A binocular's hinge must hold whatever eye spacing the user sets. This part makes that friction adjustable at assembly, and then keeps it for good.

It works on the hinge axle's head, which is threaded M12 x 0.75 from station 98 to 105.5 (mm, counted forward). Behind it are two disc springs, 15 mm across with an 8.2 mm bore. The front one touches with its outer rim, at station 97.7 when set. They are then compressed by 0.5 mm in all and push back with 530 N.

The housings leave a 15.5 mm bore round it up to station 98. A screw-on cap covers the axle's end from 105.5 forward; with the cap off, a tool must reach the part from the front. Expect damp and -10 to 50 °C. Quantity: 50,000 a year.

The spring pushes at its rim, so the nut has to be as wide as the spring: 15 mm, which leaves 0.25 mm all round in the housings' bore. With the M12 thread inside, the wall is 1.5 mm.

It runs from 97.7 to 104.5, 1 mm short of the cap. That length gives the thread more than enough hold for 530 N and brings the front face out where a tool can reach it. A slot 1.5 mm wide and 1 mm deep crosses this face, for a forked key that straddles the axle.

The 0.75 mm pitch puts the full 0.5 mm of compression into two thirds of a turn. Once the friction is right, epoxy locks the thread.

It is turned from brass bar, the slot is milled, and the part is tumbled and blackened.

CAD program (FreeCAD, mm):

```python
"""Hinge nut. Runs on the axle's head and sets the friction; a key reaches it once the cap is off."""

import FreeCAD as App
import Part
from FreeCAD import Vector

LEFT, RIGHT = -1, 1
BODY_D = 56.2
BRIDGE_REAR = 55
WASHER_T = 1
KNUCKLES = {LEFT: [(63, 86.5)], RIGHT: [(BRIDGE_REAR, 62.5), (87.5, 95)]}
THRUST_Y = {side: spans[-1][1] for side, spans in KNUCKLES.items()}
HEAD_D = 12
SPRING_D = 15
SPRING_SET = 0.85
NUT_REAR = THRUST_Y[RIGHT] + WASHER_T + 2 * SPRING_SET
NUT_FRONT = 104.5
TOOL_SLOT = (1.5, 1)


def ring(d, bore, rear, front):
    base, axis = Vector(0, rear, 0), Vector(0, 1, 0)
    outer = Part.makeCylinder(d / 2, front - rear, base, axis)
    return outer.cut(Part.makeCylinder(bore / 2, front - rear, base, axis))


def tool_slot(y, width, depth):
    """A slot along X across the end face at y, for a key or driver."""
    length = BODY_D + 2
    return Part.makeBox(length, 2 * depth, width, Vector(-length / 2, y - depth, -width / 2))


nut = ring(SPRING_D, HEAD_D, NUT_REAR, NUT_FRONT).cut(tool_slot(NUT_FRONT, *TOOL_SLOT))

result = nut
Part.show(result)
```
